A small motor turns a robot vacuum's laser scanner by a round belt, 1.5 mm thick, and I'd like you to do the pulley on its shaft. The scanner's pulley runs at 57 mm belt diameter, 49.3 mm away, and must turn at a fifth of the motor's speed.

Heights are from the motor's mounting face. The belt runs at 5.7 mm. The shaft is 2 mm across and 8 mm long, with a flat 0.3 mm deep from 1.3 mm up. The motor is screwed under a 2 mm plate; its two screw heads, 4 mm across, stand 8.5 mm either side of the shaft and reach 3.6 mm up. There is a ceiling at 11 mm. The peak torque is 2.4 mN m, at up to 2400 rpm. The pulley must stay on without being serviced. 30,000 a year.

The ratio sets the belt diameter: 57 / 5 = 11.4 mm. The load is tiny, 2.4 mN m / 5.7 mm = 0.42 N at the belt, so a moulded acetal pulley does, and it is kind to the rubber.

The groove is round at the bottom and 1.45 mm deep, and it opens outward so the belt finds its way in. Flanges rise to 12.8 mm diameter and the rim is 3.8 mm wide. Two slides in the mould form the groove.

The rim starts at 3.8 mm, just above the screw heads. Below it a 5 mm hub goes down to 2.2 mm, 0.2 above the plate, which makes the bore 5.4 mm long. The top is at 7.6 mm, so the whole bore is on the shaft.

The bore is D-shaped and 0.06 mm tighter than the shaft. The flat carries the torque, and the press fit keeps the pulley at its height.

The model, in CadQuery:

```python
"""Motor pulley, on the z axis. The motor's mounting face is at z = 62, and its shaft points up."""

import math
import cadquery as cq

SHAFT_FLAT = 0.3
SCANNER_Z = 62
BELT_D = 1.5
BELT_Z = 67.7
PULLEY_D = 11.4
MOTOR_300 = (24.4, 12.3, 2, 8, 6, 1.2, 17, 2)


def shaft_bore(shaft, z0, z1):
    """A tight, D-shaped bore for a motor's shaft."""
    r = shaft / 2 - 0.03
    flat = r - SHAFT_FLAT
    y = math.sqrt(r**2 - flat**2)
    return (
        cq.Workplane("XY", origin=(0, 0, z0))
        .moveTo(flat, y)
        .threePointArc((-r, 0), (flat, -y))
        .close()
        .extrude(z1 - z0)
    )


def belt_groove(diameter):
    r = diameter / 2
    return (
        cq.Workplane("XZ")
        .moveTo(r + 3, BELT_Z - 1.3)
        .lineTo(r + 0.05, BELT_Z - 0.8)
        .threePointArc((r - BELT_D / 2, BELT_Z), (r + 0.05, BELT_Z + 0.8))
        .lineTo(r + 3, BELT_Z + 1.3)
        .close()
        .revolve(360, (0, 0), (0, 1))
    )


pulley = (
    cq.Workplane("XY", origin=(0, 0, BELT_Z - 1.9))
    .circle((PULLEY_D + 1.4) / 2)
    .extrude(2 * 1.9)
    .union(
        cq.Workplane("XY", origin=(0, 0, SCANNER_Z + 2.2))
        .circle(5 / 2)
        .extrude(BELT_Z - 1.9 - (SCANNER_Z + 2.2))
    )
    .cut(belt_groove(PULLEY_D))
    .cut(shaft_bore(MOTOR_300[2], SCANNER_Z, 71))
)

result = pulley
```
